The main battery switch of a factory vehicle sits in the bowed rear cover. Its handle must not stand out, where a passing rack could catch it.

Datum: the window's centre on the cover's outer face, seen from outside.

- Window: 70 mm wide, 72 mm high, R12 corners. The cover is 3 mm thick, curved at about R780, and leans by 1.1°.
- Switch: M40 thread with two flats 34 mm apart, a 54 mm bezel and a ring nut 46 mm across flats. The handle stands 22 mm above its panel and is 42 mm long.
- The switch must not turn in its seat when the handle is turned.
- Behind the cover, another switch's nut begins 54 mm to the left, 34 mm down. A 20 mm port, 56 mm to the right and 57 mm down, must stay free. The cover's top is 64 mm up.
- Dry hall, IP20.
- 120 a year.

To hide a 22 mm handle, the panel under it has to lie deeper than that. The floor is 24 mm behind the face, which leaves 2 mm over the handle. The dish is glued behind the window.

Its rim must fit the back of a cover that is curved and leans. Printing in PA12 powder makes that face directly, and 120 a year do not justify a mould.

The pocket has the window's own outline, so no step shows. With the handle upright, fingers have 30 mm on each side of it, if the handle is 10 mm thick. The walls are 8 mm thick, which gives the glue a broad rim and keeps the dish to 86 x 88 mm, 11 mm short of the neighbouring nut.

The floor is 3 mm thick. Its hole is 40.6 mm across with flats 34.4 mm apart, so the switch's own flats stop it from turning.

The model, in FreeCAD:

```python
"""Isolator recess."""

from math import cos, radians, sin, tan

import FreeCAD as App
import Part
from FreeCAD import Vector

BOW_R = 780
SHOULDER_Z = 329
SHELL = 3
DRAFT = 1.1  # upright walls lean for the forming tool
GRILLE_Z = 262
GRILLE_W = 70
GRILLE_H = 72
GRILLE_R = 12
ISOLATOR_D = 40
ISOLATOR_DEPTH = 24
ISOLATOR_FLATS = 34
FLAT_PLAY = 0.4


def lean(height):
    return height * tan(radians(DRAFT))


def double_d(d, flats, depth):
    """A round shank or hole with two flats, which keep it from turning."""
    shank = Part.makeCylinder(d / 2, depth, Vector(0, 0, -depth))
    return shank.common(Part.makeBox(flats, 2 * d, depth, Vector(-flats / 2, -d, -depth)))


def hood_room():
    """The room inside an end cover, to whose back the dish's rim is cut."""
    # The origin lies on the cover's face at GRILLE_Z, with z pointing out and y up the leaning face.
    r = BOW_R + lean(SHOULDER_Z - GRILLE_Z)
    a = radians(DRAFT)
    up = Vector(0, cos(a), sin(a))
    centre = Vector(0, r * sin(a), -r * cos(a))
    reach = GRILLE_H
    return Part.makeCone(r + lean(reach) - SHELL, r - lean(reach) - SHELL, 2 * reach, centre - up * reach, up)


def rounded_block(width, height, radius, depth):
    """A block with rounded upright edges, from z = 0 down."""
    block = Part.makeBox(width, height, depth, Vector(-width / 2, -height / 2, -depth))
    return block.makeFillet(radius, [e for e in block.Edges if e.BoundBox.ZLength > depth / 2])


def recess(depth):
    """A dish behind the window in an end cover's face."""
    dish = rounded_block(GRILLE_W + 16, GRILLE_H + 16, GRILLE_R + 8, depth + SHELL)
    dish = dish.common(hood_room())
    return dish.cut(rounded_block(GRILLE_W, GRILLE_H, GRILLE_R, depth))


def make_isolator_recess():
    # keeps the handle inside the body's plan
    dish = recess(ISOLATOR_DEPTH)
    return dish.cut(double_d(ISOLATOR_D + 0.6, ISOLATOR_FLATS + FLAT_PLAY, ISOLATOR_DEPTH + SHELL))


result = make_isolator_recess()
Part.show(result)
```
